The arm turns a front wheel's knuckle when the tie rod pulls. Both sides can use one design; 2,000 a year.

Datum: the steering axis, x to the rear, y outward, z up from the wheel axle. The knuckle has a round neck of 47 mm radius on that axis. Its flat front face is at x = -7. Two M10 screws come forward through it at y = ±64, z = 170, and stand out 16 mm. Below, a rib reaches z = 153. Above, the next case starts at z = 195.

The tie rod's ball centre is at x = -190, y = 64, z = 146. The ball has a flat top at z = 160 and takes an M12 screw from below, which stands out 12 mm.

At full lock the ball pushes or pulls with 3 kN sideways and 4 kN fore and aft. Expect mud and stones.

The screws come from behind, so the threads must lie in the arm's rear edge. That sets the thickness: 20 mm leaves 5 mm of steel above and below each M10 thread. The plate then fills z = 160 to 180, between the rib and the next case, and its underside meets the ball's flat top.

A flat fork reaches round the neck. The slot is 102 mm wide and 52 mm deep from the axis, at least 4 mm clear all round. Both legs are bolted, 128 mm apart, so the pair resists the turning moment.

Where the slot's corner starts, the web in front of the neck is 33 mm wide. The far bolt carries 3 × 183 / 128 = 4.3 kN. Its share of the side load bends the web the other way, so it is left out: 4.3 kN × 51 mm / 3,500 mm³ = 63 MPa, low for S355.

The plate is laser cut, then drilled and tapped M10 in the edge and M12 at the tip. Turned over, it fits the other side.

The part in build123d (millimetres):

```python
"""Steering arm. Lies flat round the knuckle's neck, on a bolt at each side of it.

Here z = 0 is the middle of the plate's thickness, 170 mm above the wheel axle.
"""

from math import acos, sin, tan
from build123d import *

X = Vector(1, 0, 0)
Z = Vector(0, 0, 1)
LEFT, RIGHT = SIDES = (-1, 1)
CUT = Mode.SUBTRACT
FLANGE = 7
BOX_BOLT_Y = 64
STEERING_ARM_T = 20
STEERING_ARM_L = 190


def level(z):
    return Plane.XY.offset(z)


def runs(points, radii, closed):
    """Lines through the points, joined by tangent arcs."""
    edges, ends = [], []
    for k, (point, r) in enumerate(zip(points, radii)):
        if r and (closed or 0 < k < len(points) - 1):
            back, on = (points[k - 1] - point).normalized(), (points[(k + 1) % len(points)] - point).normalized()
            half = acos(back.dot(on)) / 2
            ends.append((point + back * r / tan(half), point + (back + on).normalized() * (r / sin(half) - r), point + on * r / tan(half)))
        else:
            ends.append((point,))
    for k, corner in enumerate(ends):
        if len(corner) == 3:
            edges.append(Edge.make_three_point_arc(*corner))
        if closed or k < len(ends) - 1:
            edges.append(Edge.make_line(corner[-1], ends[(k + 1) % len(ends)][0]))
    return Wire(edges)


def outline(plane, corners):
    points = [plane.from_local_coords((c[0], c[1], 0)) for c in corners]
    return Face(runs(points, [c[2] if len(c) > 2 else 0 for c in corners], True))


def pad(plane, corners, depth, mode=Mode.ADD):
    extrude(outline(plane, corners), amount=depth, dir=plane.z_dir, mode=mode)


def rods(points, way, d, length, mode=Mode.ADD):
    add([Solid.make_cylinder(d / 2, length, Plane(p, z_dir=way)) for p in points], mode=mode)


def drill(points, way, d, depth):
    rods(points, way, d, depth, CUT)


side, tip = BOX_BOLT_Y + 12, -STEERING_ARM_L - 15
with BuildPart() as part:
    pad(level(-STEERING_ARM_T / 2), [(-FLANGE, side), (tip, side + 2, 13), (tip, side - 26, 13), (-100, 30, 50), (-62, -side, 25), (-FLANGE, -side),
                                     (-FLANGE, -51), (-52, -51, 38), (-52, 51, 38), (-FLANGE, 51)], STEERING_ARM_T)
    drill([(-FLANGE, s * BOX_BOLT_Y, 0) for s in SIDES], -X, 10, 28)
    drill([(-STEERING_ARM_L, BOX_BOLT_Y, -STEERING_ARM_T / 2)], Z, 12, STEERING_ARM_T)

result = part.part
```
